- Main body of a small optical encoder, 50,000 a year. Datum: mounting face, z rearward, mm; angles from the lamp.
- Bracket: 20 h8 spigot, 5 long; three M3 screws, 6 deep, radius 15, at 60, 180, 300°.
- Bearings 15 × 5 at z −5 to 0 and 8 to 13. Between them a 7.6 collar turns, and a spring, 11 to 15 across and 2.3 high, pushes the rear one back.
- Front bearing: 59 N radial, 48 N rearward.
- Lamp 5 × 7 from z 12, leads outward; above it a glass mask, 6 radially × 8 × 0.5, from z 19.38. Both centred at radius 11.5.
- Turning: disc 27 across at z 20, hub 13 across from z 14.5.
- Board: underside z 23; M2 screws at radius 15.9, angles as M3.
- Cover: bore 36.6, rim 40 across at z 2; radial M2 screws at z 5, at 15, 135, 255°.
- Visible mark at 180°.

Bearings, lamp and mask must stay in line, so one piece holds them. At 50,000 a year that is a die casting in A380, with 1 to 2° of draft and about 0.5 mm of stock where it is turned.

Spigot, face and both 15.02 mm bearing seats are turned in one chucking. Between the seats a 12 mm land, 5.7 mm long, stops the front bearing, carries the spring and lets the collar through.

Pockets 8 mm deep keep the casting from being a solid lump. They leave 6 mm webs for the M3 holes, and the board's posts stand at the outer ends of these webs.

A tower carries the optics. The lamp's 5.1 mm seat is open outward, which lets the leads out and keys them. The mask lies in a rebate 0.3 mm deep and 8.03 mm wide, against an outer shoulder, and stands 0.2 mm above the tower, so the disc meets nothing else first. A 1.5 mm notch in the rim is the mark.

The part in CadQuery (millimetres):

```python
"""Body."""

import math

import cadquery as cq

FLANGE_D = 40
FLANGE_T = 2
BOSS_D, BOSS_H = 19.98, 5  # centring boss, in the middle of 20 h8
EDGE = 0.3  # chamfer of turned edges
MOUNT_R, MOUNT_ANGLE, MOUNT_SINK = 15, 180, 3.6  # three holes ISO M3; the index notch lies beside the first
MOUNT_THREAD, MOUNT_DRILL = 7, 8.5
NOTCH_W, NOTCH_R = 1.5, 19.6
SPIGOT_D, DECK_Z, FLOOR_Z = 36.3, 10.5, 2.5
TUBE_R, POCKET_R, WEB_W = 9.6, 15, 6
TOWER_R, TOWER_L, TOWER_W, PIN_PITCH = 12, 8.2, 11, 8  # the tower holds lamp and mask
STOCK = 0.5  # on the casting's machined faces
POST_R, POST_T, POST_THREAD, POST_DRILL = 15.9, 4.2, 5, 6.2  # ISO M2
BEARING_D, BEARING_W = 15, 5  # ISO 15 size 696, shielded
BORE_D = 15.02
COLLAR_L = 8
LAND_D, LAND_L = 12, 5.7  # in the bore, between front bearing and wave spring
DISC_Z = 20
MASK_L = 6
MASK_T = 0.5
MASK_GAP = 0.12
REBATE_W, REBATE_DEPTH, REBATE_RELIEF = 8.03, 0.3, 4  # the mask's seat
HEAD_R = 11.5  # axis of LED, mask and detector
LED_Z = 12
LED_SEAT_D = 5.1
LED_REACH = 4
BOARD_Z = 23
CABLE_ANGLE = 15
CASE_SCREW_Z = 5
CASE_THREAD = 4.2
CASE_DRILL = 5.2
TUBE_Z = COLLAR_L + BEARING_W
MASK_Z = DISC_Z - MASK_GAP - MASK_T
TOWER_Z = MASK_Z + REBATE_DEPTH


def radial(angle, r, z):
    """A place whose z points away from the shaft and whose y runs along it."""
    c, s = math.cos(math.radians(angle)), math.sin(math.radians(angle))
    return cq.Workplane(cq.Plane((r * c, r * s, z), (-s, c, 0), (c, s, 0)))


def make_casting():
    """The body as it leaves the die, which parts at the pockets' floor."""
    bore, boss, rim, spigot = BEARING_D / 2 - STOCK, BOSS_D / 2 + STOCK, FLANGE_D / 2 + STOCK, SPIGOT_D / 2 + STOCK
    nose, land = -BOSS_H - STOCK, LAND_D / 2 - STOCK
    casting = (
        cq.Workplane("XZ")
        .polyline([(0, nose), (boss - 0.15, nose), (boss, -STOCK), (rim - 0.1, -STOCK), (rim, FLOOR_Z),
                   (spigot + 0.1, FLOOR_Z), (spigot - 0.15, DECK_Z), (0, DECK_Z)])
        .close()
        .revolve()
        .edges(cq.selectors.RadiusNthSelector(1))  # where the boss meets the flange
        .fillet(0.8)
    )
    deck = cq.Workplane("XY", origin=(0, 0, DECK_Z))

    # bearing tube
    casting = casting.union(deck.circle(TUBE_R).extrude(TUBE_Z - DECK_Z, taper=2))

    # lamp tower
    tower = (
        cq.Workplane("XY", origin=(TOWER_R, 0, DECK_Z))
        .placeSketch(cq.Sketch().rect(TOWER_L, TOWER_W).vertices().fillet(1.2))
        .extrude(TOWER_Z + STOCK - DECK_Z, taper=1.5)
    )
    casting = casting.union(tower)
    casting = (
        casting.edges()
        .filter(lambda e: DECK_Z - 0.01 < e.Center().z < TUBE_Z - 0.5 and e.Length() < 2 * SPIGOT_D)
        .fillet(0.5)
    )
    seat_d = LED_SEAT_D - STOCK
    casting = casting.cut(
        cq.Workplane("XY", origin=(HEAD_R + LED_REACH, 0, TOWER_Z + STOCK))
        .slot2D(2 * LED_REACH + seat_d, seat_d)
        .extrude(-(TOWER_Z - LED_Z), taper=2)
    )

    # posts for the board
    casting = casting.union(
        cq.Workplane("XY", origin=(0, 0, DECK_Z))
        .polarArray(POST_R, MOUNT_ANGLE, 360, 3)
        .slot2D(WEB_W - 0.4, POST_T, 90)
        .extrude(BOARD_Z + STOCK - DECK_Z, taper=1)
    )

    pockets = (
        cq.Sketch()
        .circle(POCKET_R)
        .circle(TUBE_R + 0.6, mode="s")
        .parray(MOUNT_R, MOUNT_ANGLE, 360, 3)
        .rect(MOUNT_R, WEB_W, mode="s")
        .reset()
        .push([(TOWER_R, 0)])
        .rect(TOWER_R, 2 * POCKET_R, mode="s")  # none under the tower
        .reset()
        .vertices()
        .fillet(1.5)
    )
    casting = casting.cut(
        cq.Workplane("XY", origin=(0, 0, DECK_Z)).placeSketch(pockets).extrude(-(DECK_Z - FLOOR_Z), taper=2)
    )
    for y in (-PIN_PITCH, 0, PIN_PITCH):  # pins core out the tower's foot
        casting = casting.cut(cq.Solid.makeCone(1.6, 2, TUBE_Z - FLOOR_Z, cq.Vector(HEAD_R, y, FLOOR_Z)))
    casting = (
        casting.edges()
        .filter(lambda e: abs(e.Center().z - FLOOR_Z) < 0.01 and e.startPoint().Length < SPIGOT_D / 2)
        .fillet(0.8)
    )

    # the bore, cored from both ends, with a lead-in for the rear bearing
    core = (
        cq.Workplane("XZ")
        .polyline([(0, nose), (bore + 0.2, nose), (bore, -STOCK), (land + 0.2, -STOCK), (land, FLOOR_Z),
                   (land + 0.2, LAND_L + STOCK), (bore, LAND_L + STOCK), (bore + 0.25, TUBE_Z - 0.6),
                   (bore + 0.85, TUBE_Z), (0, TUBE_Z)])
        .close()
        .revolve()
    )
    return casting.cut(core)


casting = make_casting()
bore, boss, rim, spigot = BORE_D / 2, BOSS_D / 2, FLANGE_D / 2, SPIGOT_D / 2
turned = (
    cq.Workplane("XZ")
    .polyline([(bore + EDGE, -BOSS_H), (boss - EDGE, -BOSS_H), (boss, EDGE - BOSS_H), (boss, 0),
               (rim - EDGE, 0), (rim, EDGE), (rim, FLANGE_T), (spigot, FLANGE_T), (spigot, BOARD_Z),
               (bore, BOARD_Z), (bore, LAND_L), (LAND_D / 2, LAND_L), (LAND_D / 2, 0), (bore, 0),
               (bore, EDGE - BOSS_H)])
    .close()
    .revolve()
)
body = casting.intersect(turned)

body = (
    body.copyWorkplane(cq.Workplane(cq.Plane((0, 0, 0), (1, 0, 0), (0, 0, -1))))
    .polarArray(MOUNT_R, MOUNT_ANGLE, 360, 3)
    .cskHole(3, MOUNT_SINK, 90, MOUNT_THREAD)
    .polarArray(MOUNT_R, MOUNT_ANGLE, 360, 3)
    .hole(2.5, MOUNT_DRILL)
)
body = (
    body.copyWorkplane(cq.Workplane("XY", origin=(0, 0, BOARD_Z)))
    .polarArray(POST_R, MOUNT_ANGLE, 360, 3)
    .cboreHole(1.6, 2, POST_THREAD, POST_DRILL)
)
for k in range(3):
    body = (
        body.copyWorkplane(radial(CABLE_ANGLE + 120 * k, spigot, CASE_SCREW_Z))
        .pushPoints([(0, 0)])
        .cboreHole(1.6, 2, CASE_THREAD, CASE_DRILL)
    )

# the lamp's seat, whose open side keys it
body = body.cut(
    cq.Workplane("XY", origin=(HEAD_R + LED_REACH, 0, LED_Z))
    .slot2D(2 * LED_REACH + LED_SEAT_D, LED_SEAT_D)
    .extrude(TOWER_Z - LED_Z)
)
body = body.cut(
    cq.Workplane("XY", origin=(TOWER_R, 0, TOWER_Z)).box(TOWER_L, TOWER_W, 1, centered=(True, True, False))
)

# the mask lies between two cheeks, against the outer shoulder
body = body.cut(
    cq.Workplane("XY", origin=(HEAD_R + MASK_L / 2, 0, MASK_Z))
    .moveTo(-TOWER_L / 2, 0)
    .rect(TOWER_L, REBATE_W)
    .extrude(REBATE_DEPTH)
    .moveTo(-REBATE_RELIEF / 2, 0)
    .rect(REBATE_RELIEF, TOWER_W)
    .extrude(REBATE_DEPTH)
)

# index notch
body = body.cut(
    cq.Workplane("XY")
    .transformed(rotate=(0, 0, MOUNT_ANGLE))
    .moveTo(rim + 1, 0)
    .slot2D(2 * (rim + 1 - NOTCH_R) + NOTCH_W, NOTCH_W)
    .extrude(FLANGE_T)
)

result = body
```
